Each large wheel in a robot's tracks turns on a bearing of 40 mm outside diameter, whose outer ring is pressed in flush with the wheel's outer face. A cover is needed that keeps mud off the bearing and stops the ring from working out when the track pushes the wheel toward the frame, with up to 1 kN in a turn. From that face the axle's end stands out 3.5 mm, and its circlip stays within a 24 mm circle; neither turns with the wheel. The aluminium wheel is flat out to 76 mm diameter and can be tapped from that face. Twenty wheels a robot make 1,200 a year.

The cover turns with the wheel while the axle stands still, so it may touch only the outer ring. I turn it from 6061 bar, the wheel's own kind of metal, 68 mm across and 8 mm high.

A recess 34 mm wide and 5 mm deep clears the axle's end by 1.5 mm and leaves a 3 mm cover. The rim round the recess overlaps the 40 mm ring by 3 mm all round, and that holds the ring in its bore.

Four M5 screws on a 54 mm circle share the 1 kN, 250 N each, or about 18 MPa in the thread. On that circle their 5.5 mm holes stay clear of the bearing and well inside the rim. With 1,200 a year, a drilling jig for the four holes pays. The outer edge has a 1.5 mm chamfer.

The model, in OpenSCAD:

```openscad
// Wheel cap.

$fn = 96;

CLEAR = 5.5;    // clearance hole
BEARING = 40;   // outside
CAP_HIGH = 8;

d = 68;         // cap diameter
r = 27;         // screw radius
room = BEARING / 2 - 3;
eps = 0.01;

difference() {
    rotate_extrude()
        polygon([
            [room, 0],
            [d / 2 - 0.5, 0], [d / 2, 0.5],
            [d / 2, CAP_HIGH - 1.5], [d / 2 - 1.5, CAP_HIGH],
            [0, CAP_HIGH],
            [0, 5],
            [room, 5]
        ]);

    for (a = [45 : 90 : 315])
        rotate([0, 0, a])
            translate([r, 0, -eps])
                cylinder(d = CLEAR, h = CAP_HIGH + 2 * eps);
}
```
